We need the front wall of a mower's tower. The cutter unit, about 2 kg with its axis 36 mm ahead, slides down 20 mm on it and is sprung against it with 4 x 21 N. y is left of centre, z above the deck.

- Cutter slide: four 9 mm bosses that run in the wall, y ±14, highest at z 36 and 90. The wall stops them at both ends.
- Side walls at y ±116: joined at z 30, 95, 160.
- Deck: mortise 36.5 x 9.5, 5.5 deep, at y 60; screws at ±92.
- Divider behind, y 41.5: z 124, 182. Fin ahead, y 0: z 134, 170.
- Shelf behind, z 186.5: y -100, -37.
- Front face: relay -82/137; junction -21/149, -21/179; resistor -99/60, -61/60.
- Back: height-screw hanger, y -9 and 25, z 172.5 and 190.5.
- Board pin in the top, z 198: y -43.

Ten a year.

One panel has to be structure, slideway and mounting board. I use 9 mm plywood, 232 x 198 mm, routed from the front face and painted. Holes from the back and edges follow in a jig.

Four upright slots guide the bosses. They are 9.4 mm wide, which gives 0.4 mm of play, and 29 long: 20 of travel plus the boss. Their ends are therefore the height stops, with no added parts. The lower pair starts 11.5 mm above the foot. 25 mm of wood stays between lower and upper slots, and 18.6 between left and right.

Screws into divider and shelf are countersunk in the front face. Those into the fin come from behind. Small electric parts get 2.1 mm pilots only 7 deep, so they do not break through. A 20 mm stub tenon locates the foot.

The model, in CadQuery:

```python
"""Front wall. Its x runs left and its y up from the deck (the brief's y and z); its z runs forward from the back face.

The fixings are first placed in the mower's axes: x forward from the wheel axle, y left, z up from the lawn, 60 below the deck's top."""

import cadquery as cq

PLY = 9
DECK_TOP = 60
ROUTED_R = 3.5  # inside corners
SHORT_TENON_L = 20
TENON_H = 5
CROSS_TENON_Y = 60
TOWER_FRONT, TOWER_HALF, TOWER_H = 146, 125, 198
INNER_FRONT = TOWER_FRONT - PLY
INNER_HALF = TOWER_HALF - PLY
DIVIDER_Y = 37  # its right face
DIVIDER_MID = DIVIDER_Y + PLY / 2
SHELF_TOP = 251
CRADLE_UNDER = 66
CRADLE_STUD_Y = 14
CRADLE_STUD_Z = (30, 84)
CUT_HIGH, CUT_LOW = 40, 20  # the blades above the lawn; drawn at the highest
HEIGHT_TRAVEL = CUT_HIGH - CUT_LOW
SLIDE_BOSS_D = 9
SLIDE_PLAY = 0.4
HEIGHT_Y = 8
HEIGHT_Z = 235
HANGER_SIZE, HANGER_SHELF, HANGER_SCREWS = (7, 44, 29), 8, (34, 18)
BOARD_AT = (65, -73)
BOARD_PINS = [(-33, -47), (76, -47), (76, 30)]
RESISTOR_AT = (-80, 120)
RESISTOR_PITCH = 38
CUTTER_RELAY_AT, JUNCTION_AT, JUNCTION_PITCH = (-82, 217), (-21, 224), 30
CUTTER_RELAY_TAB = 20
SIDES = (-1, 1)  # right, left

# Places on the wall's faces, as the mower's (y, z)
DIVIDER_SCREWS = [(DIVIDER_MID, z) for z in (184, 242)]
FIN_SCREWS = [(0, z) for z in (194, 230)]
SHELF_END_SCREWS = [(y, SHELF_TOP - PLY / 2) for y in (-100, -37)]
LUG_SCREWS = [
    (CUTTER_RELAY_AT[0], CUTTER_RELAY_AT[1] - CUTTER_RELAY_TAB),
    *[(JUNCTION_AT[0], JUNCTION_AT[1] + s * JUNCTION_PITCH / 2) for s in SIDES],
    *[(RESISTOR_AT[0] + s * RESISTOR_PITCH / 2, RESISTOR_AT[1]) for s in SIDES],
]
PILOT_D, WOOD_CLEAR, WOOD_SINK = 2.1, 3.4, 6
EDGE_PILOT_DEPTH, FACE_PILOT_DEPTH = 18, 7

# Workplanes on the faces and side edges start at the lawn, so that heights are the mower's z
FRONT = cq.Workplane(cq.Plane((0, -DECK_TOP, PLY), (1, 0, 0), (0, 0, 1)))
BACK = cq.Workplane(cq.Plane((0, -DECK_TOP, 0), (-1, 0, 0), (0, 0, -1)))  # its x runs right
BOTTOM = cq.Workplane(cq.Plane((0, 0, PLY / 2), (1, 0, 0), (0, -1, 0)))
BOARD_NAIL = cq.Workplane(cq.Plane(
    (BOARD_AT[1] + BOARD_PINS[2][1], TOWER_H, BOARD_AT[0] + BOARD_PINS[2][0] - INNER_FRONT),
    (1, 0, 0), (0, 1, 0)))

# A panel that stands on y = 0, with a stub tenon below it
wall = (
    cq.Workplane("XY")
    .moveTo(0, TOWER_H / 2)
    .rect(2 * INNER_HALF, TOWER_H)
    .extrude(PLY)
    .union(cq.Workplane("XY").moveTo(CROSS_TENON_Y, 0).rect(SHORT_TENON_L, 2 * TENON_H).extrude(PLY))
)
wall = (
    wall.edges("|Z")
    .edges(cq.selectors.BoxSelector(
        (CROSS_TENON_Y - SHORT_TENON_L / 2 - 1, -1, -1),
        (CROSS_TENON_Y + SHORT_TENON_L / 2 + 1, 1, PLY + 1)))
    .fillet(ROUTED_R)
)

# slots that guide the height slide's bosses; their ends are its stops
wall = (
    wall.copyWorkplane(FRONT)
    .pushPoints([(s * CRADLE_STUD_Y, CRADLE_UNDER + z - HEIGHT_TRAVEL / 2) for s in SIDES for z in CRADLE_STUD_Z])
    .slot2D(HEIGHT_TRAVEL + SLIDE_BOSS_D, SLIDE_BOSS_D + SLIDE_PLAY, 90)
    .cutThruAll()
)

# Screws and pilots in the front and back faces
wall = (
    wall.copyWorkplane(FRONT)
    .pushPoints(DIVIDER_SCREWS + SHELF_END_SCREWS)
    .cskHole(WOOD_CLEAR, WOOD_SINK, 90)
    .copyWorkplane(BACK)
    .pushPoints(FIN_SCREWS)
    .cskHole(WOOD_CLEAR, WOOD_SINK, 90)
    .copyWorkplane(FRONT)
    .pushPoints(LUG_SCREWS)
    .hole(PILOT_D, FACE_PILOT_DEPTH)
    .copyWorkplane(BACK)
    .center(-HEIGHT_Y, HEIGHT_Z - HANGER_SHELF + HANGER_SIZE[2] / 2)
    .rarray(*HANGER_SCREWS, 2, 2)
    .hole(PILOT_D, FACE_PILOT_DEPTH)
)

# Pilots in the edges
for s in SIDES:
    side = cq.Workplane(cq.Plane((s * INNER_HALF, -DECK_TOP, PLY / 2), (0, 1, 0), (s, 0, 0)))
    wall = (
        wall.copyWorkplane(side)
        .pushPoints([(z, 0) for z in (90, 155, 220)])
        .hole(PILOT_D, EDGE_PILOT_DEPTH)
    )
wall = (
    wall.copyWorkplane(BOTTOM)
    .pushPoints([(s * 92, 0) for s in SIDES])
    .hole(PILOT_D, EDGE_PILOT_DEPTH)
    .copyWorkplane(BOARD_NAIL)
    .pushPoints([(0, 0)])
    .hole(1.4, 11)
)

result = wall
```
